A ring of fixings round a robot's upper arm must be hidden, yet within reach of a workshop that changes joints between hires. The arm is 91 mm across there and has a groove 6.7 mm wide and 0.5 deep, with a floor diameter of 90. In the groove's middle lie four countersunk M3 screws with 2 mm hex sockets, 90° apart, and two 4 mm dowels, opposite each other and midway between screws, all below the floor. The screws' countersinks are 8 mm across at the arm's surface, so they cut into both edges of the groove. The cover carries no load, but it must not rattle or stand proud, must survive repeated removal, and will be seen from close by. Two go on each robot, 800 a year.

Nothing holds this cover but its own spring. It is a strip of stainless steel 304, 8 mm wide and 0.5 thick, laser cut, rolled into a split ring and polished. It fills the groove's depth, so it lies flush, and it needs no paint that tools could chip. A band of 6.5 mm, which would suit the groove of 6.7, is too narrow to hide the screws: their countersinks would show by about 0.75 mm along each edge. So the arm's designer is asked to widen the groove to 8.2 mm. The countersinks then begin at its floor, where they are 7 mm across, and the band covers them.

Rolled to 89.92 mm inside, 0.08 less than the groove's floor, it would grip too little: it would press on the floor with some 0.04 N in all, but it weighs 0.09 N, so it would rattle. It is therefore rolled to 89 mm inside, and its ends overlap by about 2.5 mm until it is on the arm. The program draws it as it lies there, 90 mm inside. It presses with about 0.5 N, some six times its weight, and needs no screw or glue. It must not be rolled much tighter: a round ring that is held open bows out a little beside its gap, here by about 0.05 mm, but at 87 mm by 0.16, and it would stand proud. On the arm the ends meet with a 0.65 mm gap, 22.5° from the nearest screw. To slide aside, the ring has to open by only about 1 mm more in diameter. From its free 89 mm that bends the strip by roughly 193,000 × 0.25 × (1/44.5 − 1/45.5) = 24 MPa, perhaps twice that opposite the gap, and some 80 MPa where a hole narrows it there. Steel 304 yields at 205 MPa or more, so it springs back every time.

Eight 3 mm holes stand 45° apart, six of them over the fixings. A 2 mm hex key is 2.3 mm across its corners, so a screw can be checked for tightness with the band in place.

CAD program (CadQuery, mm):

```python
"""Upper arm band."""

import cadquery as cq

UPPER_D = 91
# Drawn as it lies on the arm. The strip is rolled to 89 inside, so its free ends overlap.
BAND, BAND_SHEET, BAND_KEY, BAND_GAP, BAND_SEAM = 8, 0.5, 3, 0.65, 22.5

d = UPPER_D

strip = cq.Workplane("XY").circle(d / 2).circle(d / 2 - BAND_SHEET).extrude(BAND / 2, both=True)

key = cq.Workplane("YZ").workplane(offset=d / 4).circle(BAND_KEY / 2).extrude(d / 2)
for k in range(8):
    strip = strip.cut(key.rotate((0, 0, 0), (0, 0, 1), k * 360 / 8))

gap = cq.Workplane("XY").box(d, BAND_GAP, 2 * BAND, centered=(False, True, True))
strip = strip.cut(gap.rotate((0, 0, 0), (0, 0, 1), BAND_SEAM))

result = strip
```
